A micro quadcopter's control board carries the gyroscope that keeps it level, while four rotors shake the deck at some 370 Hz. This part holds the board to the deck and keeps the shaking from it. 400 are needed a year.
- Board: 20 mm wide, from y −14 to +20 mm about the craft's centre, a few grams.
- Deck below: flat and closed from y −14 to +19 mm.
- The board's underside must lie between 1.8 and 2.2 mm above the deck; stops hold it to that range but must not touch it in flight.
- Solder joints and pins stand out up to 1.2 mm below the board. Keep clear of everything beyond x −5.4, x +8 and y +14.8 mm.
- The board must come off by hand for repair.

The board has to be held and cushioned at once, and soft foam tape with its own adhesive does both without a fastener. It also peels off again. The pad is cut from flat sheet.

Thickness follows from the two stops: 2 mm puts the board midway, with 0.2 mm free each way, and leaves 0.8 mm under the longest pins.

The plan is 8 x 25 mm, centred on the craft. Its edge at x −4 stays 1.4 mm from the nearest pins, and its end at y +12.5 stops 2.3 mm short of the rear solder joints. That still gives about 200 mm² of adhesive for a few grams. The corners have a 1 mm radius.

With this plan, not every foam cushions. The pad's stiffness is the foam's modulus times area over thickness. A common foam tape of 0.3 MPa gives 30 N/mm, on which a 3 g board resonates at about 500 Hz; at 370 Hz it would shake about twice as hard as the deck. The sheet must be a soft open-cell foam of at most 0.04 MPa at that frequency. That gives 4 N/mm and a resonance near 180 Hz, and lets about a third of the shaking through.

CAD program (CadQuery, mm):

```python
"""Board tape."""

import cadquery as cq

DECK_SPINE = 8
TAPE_THICK, TAPE_CORNER = 2, 1
BOARD_TAPE = (DECK_SPINE, 25)

result = (
    cq.Workplane("XY")
    .rect(*BOARD_TAPE)
    .extrude(TAPE_THICK)
    .edges("|Z")
    .fillet(TAPE_CORNER)
)
```
